To set a crutch's height, a 19 mm tube slides in a 22 mm one, and a steel pin of 6 × 30 mm passes through both on their diameter and takes the wearer's load. We need a holder for this pin, twenty a year, that sits on the outer tube, keeps the pin from working out while walking, and can be pulled off with two fingers by someone with a weak grip.

The pin carries the load between the tubes, so the clip only has to keep it in place and be easy to pull. That allows a light spring clip of PA12. I sinter it, as twenty a year pay for no mould and the nylon bears repeated snapping.

A ring 2.5 mm thick and 28 mm high wraps the 22 mm tube past its middle. Its mouth is 20.8 mm wide, so each arm springs out by only 0.6 mm, and flared ends guide it on.

Opposite the mouth a 12 mm wide block holds the pin, glued 6 mm deep in a 6.2 mm hole. The pin then reaches 2 mm beyond the far side of the tube, so it bears on all four walls. The block ends in a lip 22 mm wide, which overhangs by 5 mm on each side for two fingers.

The model, in CadQuery:

```python
"""Height clip."""

import cadquery as cq

UPPER_TUBE = (22, 1.3, 310, 880)

r = UPPER_TUBE[0] / 2

# with a lip for two fingers
lip = cq.Workplane("XY").box(22, 3, 28).edges("|Z").fillet(1.4).translate((0, r + 9.5, 0))
stem = cq.Workplane("XY").box(12, r + 11, 28).translate((0, (r + 11) / 2, 0))
clip = cq.Workplane("XY", origin=(0, 0, -14)).circle(r + 2.5).extrude(28).union(stem).union(lip)

tube = cq.Workplane("XY", origin=(0, 0, -14)).circle(r).extrude(28)
mouth = (
    cq.Workplane("XY", origin=(0, 0, -14))
    .polyline([
        (r - 0.6, 0), (r - 0.6, -6), (r + 3, -12), (r + 3, -20),
        (-r - 3, -20), (-r - 3, -12), (-r + 0.6, -6), (-r + 0.6, 0),
    ])
    .close()
    .extrude(28)
)
hole = cq.Workplane("ZX").circle(6.2 / 2).extrude(r + 6)

result = clip.cut(tube.union(mouth)).cut(hole)
```
